Each drive wheel of a 42 kg indoor robot trails on a sprung arm; this is the arm.

Datum: the wheel axle's centre line at the arm's middle plane; x outward, y to the rear, z up.

- Axle: 14 mm thick with flats 12 mm apart, lying level, along x. The tyre's middle is at x = 56.
- Pivot shaft: at y = -115, z = 0, 15.875 mm thick, with the same level flats over 29 mm. It turns in two bushes whose flanges are 28.4 mm apart and guide the arm sideways.
- Axle and shaft must be held without play and come out downward. Flat clamp plates with two 5.5 mm holes, 28 mm apart, are available.
- Spring, 26 mm outside, and a rubber buffer with an M6 x 18 stud: on top at y = 36, seat at z = 14.5.
- The arm swings 4.5° down and 1.2° up.
- Worst load: the whole robot on one tyre, 412 N, with the buffer solid.
- 300 a year.

Two parallel seats must hold a wheel straight, so the arm is milled from a solid bar of aluminium. Both seats open downward and are cut in one set-up with the threads, which keeps the flats of axle and pivot shaft parallel. In plan the seats guide less closely: they are 0.2 mm wider than axle and shaft, so over 28 mm each can lie 0.4° askew. Both must be pushed against the front wall of their seats while the clamps are tightened.

Each seat is 11.5 mm deep for flats 12 mm apart. The clamp plate therefore meets the flat 0.5 mm before it meets the arm, and all its force goes into the grip. M5 threads stand 14 mm on either side.

The arm is 28 mm wide, which leaves 0.2 mm at each bush flange and a full seat under the 26 mm spring. It is 20 mm high.

With 412 N on the tyre the buffer takes 412 x 115 / 151 = 314 N, and the section above the axle carries 314 x 36 = 11.3 N m. There 8.5 mm of height remains, and the bending stress is about 33 MPa. The tyre's offset adds a twist of 412 x 56 = 23 N m, at most about 42 MPa in shear there. Both are low for this alloy. The end corners are rounded to 4 mm.

The part in build123d (millimetres):

```python
"""Wheel carrier. Its underside is at z = 0, so the axle's centre line, the brief's datum, lies at z = 5.5."""

import math
from build123d import *

LIGHT = 1.9
SHEET = 3.04
PLATE = 4.76
THICK = 6.35
SIDES = (1, -1)
BODY = ((118, 261, 261), (150, 260, 260), (192, 253, 253), (235, 235, 235), (277, 206, 206), (319, 168, 168),
        (361, 128, 127), (403, 100, 99), (445, 85, 83), (495, 75, 74), (540, 73, 72.1), (585, 76, 74),
        (635, 84, 79), (677, 96, 86), (719, 113, 97), (761, 131, 107), (803, 139, 112.1), (845, 129, 105),
        (866, 114, 95), (884, 98, 85), (902, 92, 81), (928, 96, 83), (970, 109, 90), (1012, 126, 98),
        (1054, 151, 104), (1081, 182, 106), (1098, 213, 107), (1126, 240, 106), (1152, 248, 103), (1176, 240, 97),
        (1194, 215, 90), (1206, 184, 84), (1219, 153, 77), (1237, 104, 66), (1254, 56, 56), (1261, 36, 52))
WALL = 3
ARMHOLE_X, ARM_GAP = 181, 0.5
THROAT, HIPS = BODY[10], BODY[16]
LIDAR_Y = -128
LIDAR_PITCH = 46
BRACKET_R = 232
BRACKET_ANGLES = (211, 237, 303, 329, 33, 57, 123, 147)
CLIFF_AT = (90, 208)
CLIFF_PITCH = 26
TYRE_CLIFF_Y = 95  # drop sensors in the track of each tyre, before and behind it
TRACK = 426
AXLE_D = 14
AXLE_FLATS = 12
CASTOR_Y = 205
CHASSIS_Z = 58.5
DECK_UNDER = 141
DECK_Z = DECK_UNDER + PLATE
POST_L = DECK_UNDER - CHASSIS_Z
PIVOT_Y = -115
PIVOT_D = 15.875
CARRIER_X, CARRIER_W, CARRIER_H, CARRIER_R, CARRIER_ENDS = 157, 28, 20, 4, (PIVOT_Y - 22, 52)
CARRIER_SLOTS, SLOT_H, CLAMP_PITCH = ((0, AXLE_D + 0.2), (PIVOT_Y, PIVOT_D + 0.2)), AXLE_FLATS - 0.5, 28  # place and width
BUSH_WALL = 1.2
END_FLOAT = 0.2
PIVOT_BLOCK, PIVOT_PITCH = (19.05, 50, 25.4), 34  # 3/4 x 1 inch bar
PIVOT_SPAN = CARRIER_W + 2 * (END_FLOAT + BUSH_WALL) + PIVOT_BLOCK[0]  # from block to block; the bushes' flanges locate the carrier both ways
SPRING_Y = 36
BATTERY = (200, 208, 46)
BATTERY_Y = 30
STRAP_PITCH = (228, 140)
PAD_FITTED = 2
GATE_Y = BATTERY[1] / 2 + PAD_FITTED
GATE_PITCH = 150
GATE_DROP = 13
COLUMN = 38.1
COLUMN_WALL = 4
FOOT_PITCH = 90
COLUMN_Z = DECK_Z + THICK
BEAM_Z = 1103
BEAM_END = 132
HEM_X = 240
HEM_SCREW_Y = 22
TRAY_Z = 1030
TRAY_PITCH = 88
BOARD_PITCH = (86, 60)
LARGE_PITCH = (138, 94)
DRIVER_AT, DRIVER_PITCH = (-106, -116), (140, 60)
CONVERTERS_AT, CONVERTER_PITCH = ((100, -160), (120, -100)), 66
NAVIGATOR_AT, NAVIGATOR_PITCH = (-100, 118), (70, 88)
CHASSIS_BOARD_AT, RELAYS_AT, FUSE_AT, FUSE_PITCH = (30, 118), ((128, 85), (162, 70)), (0, 190), 52
RELEASE_PACK_AT = (0, 218)
RELEASE_PACK_PITCH = 96
SKIRT_COVER_AT = ((55, 188), (-55, 188))
SHOULDER_Z = 1155
MOTOR_X, MOTOR_HOLES = 75, ((13, 15), (13, -15), (-35, 15), (-35, -15))
CLUTCH_X = 79
SHAFT_X = 106
SHOULDER_HOUSING = (50, 36, 30, 39)  # diameter, length, spigot, screw circle
CAP_PITCH = 66
ARM_X = ARMHOLE_X + ARM_GAP
FLANGE_D = 50
FLANGE_T = 16
FLANGE_CIRCLE = 38
SENSOR_HOLES = ((29, 5), (29, -5))
NECK_PLATE_Z = BEAM_Z + POST_L + PLATE
NECK_HOUSING = (62, 38, 39, 50)
MODULE = 1
TEETH = 44
GEAR_W = 8
GEAR_HUB_D = 38
GEAR_HUB_H = 9
SERVO_Y = MODULE * TEETH
SERVO_HOLES = ((-34.85, 5), (-34.85, -5), (14.65, 5), (14.65, -5))
HORN_T = 4.5
HORN_FACE = 16.5
HORN_CIRCLE = 14
GEAR_Z = NECK_PLATE_Z - 10  # top of the gears
SPINDLE_Z = GEAR_Z - GEAR_W - GEAR_HUB_H
SPINDLE_TOP = 1264
SPINDLE_FLANGE_T = 8
NECK_FLOOR = 1268
BRACKET_TOP = 1520
MICROPHONE_PITCH = 26
SCREEN_AT = (0, -138, 1161)
SCREEN_TILT = 12
SCREEN_T = 20
VESA = 75
DISPLAY_PITCH = (276, 166)  # the display's own posts
DEPTH_PITCH = 44
FLOOR_PITCH = 22
UP = (0, 0, 1)
DOWN = (0, 0, -1)
FRONT = (0, -1, 0)
STANDING = (Align.CENTER, Align.CENTER, Align.MIN)


def grid(across, along, middle=(0, 0)):
    return [(middle[0] + i * across / 2, middle[1] + j * along / 2) for i in SIDES[:2 if across else 1] for j in SIDES[:2 if along else 1]]


def polar(radius, angle):
    return radius * math.cos(math.radians(angle)), radius * math.sin(math.radians(angle))


def circle_of(diameter, first=45):
    return [polar(diameter / 2, first + 90 * k) for k in range(4)]


def facing(at, way, x_dir=None):
    """A place whose z points that way."""
    return Plane(at, x_dir=x_dir, z_dir=way).location


SCREEN = Pos(SCREEN_AT) * Rot(90 - SCREEN_TILT, 0, 0)
CLIFFS = [*(Pos(x, y) for x, y in grid(2 * CLIFF_AT[0], 2 * CLIFF_AT[1])),
          *(Pos(x, y) * Rot(0, 0, -math.degrees(math.atan2(x, y))) for x, y in grid(TRACK, 2 * TYRE_CLIFF_Y))]
SPRINGS_AT = grid(2 * CARRIER_X, 0, (0, SPRING_Y))
PIVOTS_AT = grid(2 * CARRIER_X, 0, (0, PIVOT_Y))
PIVOT_FEET_AT = [p for at in PIVOTS_AT for p in grid(PIVOT_SPAN, PIVOT_PITCH, at)]
RING_SCREWS_AT = [polar(BRACKET_R, a) for a in BRACKET_ANGLES]
CLIFF_SCREWS_AT = [tuple((at * Pos(p)).position)[:2] for at in CLIFFS for p in grid(CLIFF_PITCH, 0)]
CASTOR_FEET = (114, 40)
CASTOR_FEET_AT = [p for s in SIDES for p in grid(*CASTOR_FEET, (0, -s * CASTOR_Y))]
LIDAR_FEET_AT = grid(LIDAR_PITCH, LIDAR_PITCH, (0, LIDAR_Y))
STRAP_SCREWS_AT = grid(*STRAP_PITCH, (0, BATTERY_Y))
UNIT_SCREWS_AT = [*grid(*DRIVER_PITCH, DRIVER_AT), *grid(*NAVIGATOR_PITCH, NAVIGATOR_AT), *grid(FUSE_PITCH, 0, FUSE_AT), *RELAYS_AT,
                  *grid(RELEASE_PACK_PITCH, 0, RELEASE_PACK_AT), *(p for at in CONVERTERS_AT for p in grid(CONVERTER_PITCH, 0, at))]
HEM_FEET_AT = grid(2 * HEM_X, 0, (0, HEM_SCREW_Y))
MOTOR_FOOT, MOTOR_FOOT_PITCH = 18, 48
MOTOR_FEET_AT = grid(2 * (MOTOR_X + MOTOR_FOOT), MOTOR_FOOT_PITCH)
SCREEN_FEET_AT = grid(20, 28, (0, -15))
SHAFT_FLATS = (7, ARM_X + FLANGE_T / 2 - SHAFT_X)


def from_above(d, places, z, depth):
    return [(d, (x, y, z), DOWN, depth) for x, y in places]


TAPPED = {
    "Chassis plate": [hole for d, places in ((5, CASTOR_FEET_AT + PIVOT_FEET_AT), (4, STRAP_SCREWS_AT + RING_SCREWS_AT), (3, CLIFF_SCREWS_AT))
                      for hole in from_above(d, places, PLATE, PLATE)],
    "Wheel carrier": [*((5, (x, y, 0), UP, CARRIER_H) for slot, _ in CARRIER_SLOTS for x, y in grid(0, CLAMP_PITCH, (0, slot))), (6, (0, SPRING_Y, 0), UP, CARRIER_H)],
    "Post": [(6, (0, 0, 0), UP, 16), (6, (0, 0, POST_L), DOWN, 16)],
    "Battery tray": [(4, (x, GATE_Y, -GATE_DROP), FRONT, LIGHT) for x, _ in grid(GATE_PITCH, 0)],
    "Deck": [*from_above(5, grid(FOOT_PITCH, FOOT_PITCH), PLATE, PLATE), *from_above(3, grid(*LARGE_PITCH, CHASSIS_BOARD_AT) + LIDAR_FEET_AT, PLATE, PLATE),
             *from_above(4, [*UNIT_SCREWS_AT, *HEM_FEET_AT, *SKIRT_COVER_AT], PLATE, PLATE), *from_above(6, SPRINGS_AT, PLATE, PLATE)],
    "Column": [*((4, (0, s * COLUMN / 2, z - COLUMN_Z), (0, -s, 0), COLUMN_WALL) for s in SIDES for _, z in grid(0, TRAY_PITCH, (0, TRAY_Z))),
               *((4, (0, s * COLUMN / 2, row[0] - COLUMN_Z), (0, -s, 0), COLUMN_WALL) for s in SIDES for row in (THROAT, HIPS))],
    "Shoulder beam": [*from_above(5, MOTOR_FEET_AT + SCREEN_FEET_AT, 0, PLATE),
                      *((d, (s * BEAM_END, y, SHOULDER_Z - BEAM_Z + z), (-s, 0, 0), PLATE)
                        for s in SIDES for d, places in ((4, circle_of(SHOULDER_HOUSING[3])), (3, SENSOR_HOLES)) for z, y in places)],
    "Board tray": from_above(3, grid(*BOARD_PITCH), SHEET, SHEET),
    "Shoulder plate": from_above(4, grid(CAP_PITCH, 0), SHEET, SHEET),
    "Arm flange": [(5, (FLANGE_D / 2, 0, FLANGE_T / 2), (-1, 0, 0), 20)],
    "Screen bracket": [(4, tuple((SCREEN * Pos(x, y, -SCREEN_T)).position), tuple(-Plane(SCREEN).z_dir), PLATE) for x, y in grid(VESA, VESA)],
    "Neck plate": from_above(4, circle_of(NECK_HOUSING[3], 0) + [(x, SERVO_Y + y) for x, y in SERVO_HOLES], PLATE, PLATE),
    "Neck spindle": from_above(4, circle_of(FLANGE_CIRCLE), SPINDLE_TOP - SPINDLE_Z, SPINDLE_FLANGE_T),
    "Neck gear": [(4, (GEAR_HUB_D / 2, 0, GEAR_HUB_H / 2), (-1, 0, 0), 7)],
    "Head bracket": from_above(3, grid(0, MICROPHONE_PITCH), BRACKET_TOP - NECK_FLOOR, PLATE),
    "Arm gearmotor": from_above(4, MOTOR_HOLES, 0, 6),
    "Clutch hub": [(4, (15, 0, 6), (-1, 0, 0), 12)],
    "Clutch drum": [(4, (15, 0, SHAFT_X + SHAFT_FLATS[0] - CLUTCH_X), (-1, 0, 0), 10)],
    "Servo output": from_above(3, circle_of(HORN_CIRCLE), HORN_FACE, HORN_T),
    "Touch screen": [(3, (x, y, WALL - SCREEN_T), UP, 6) for x, y in grid(*DISPLAY_PITCH)],
    "Depth camera": from_above(3, grid(DEPTH_PITCH, 0), 0, 6),
    "Floor sensor": from_above(3, grid(FLOOR_PITCH, 0), 0, 6),
}


def peg(d, at, way, length, mode=Mode.ADD):
    with Locations(facing(at, way)):
        Cylinder(d / 2, length, align=STANDING, mode=mode)


def bore(d, at, way, depth):
    peg(d, at, way, depth, Mode.SUBTRACT)


def tap(piece):
    for hole in TAPPED[piece]:
        bore(*hole)


front, back = CARRIER_ENDS
with BuildPart() as carrier:
    with BuildSketch(), Locations((0, (front + back) / 2)):
        RectangleRounded(CARRIER_W, back - front, CARRIER_R)
    extrude(amount=CARRIER_H)
    for y, wide in CARRIER_SLOTS:
        with Locations((0, y, 0)):
            Box(CARRIER_W, wide, SLOT_H, align=STANDING, mode=Mode.SUBTRACT)
    tap("Wheel carrier")

result = carrier.part
```
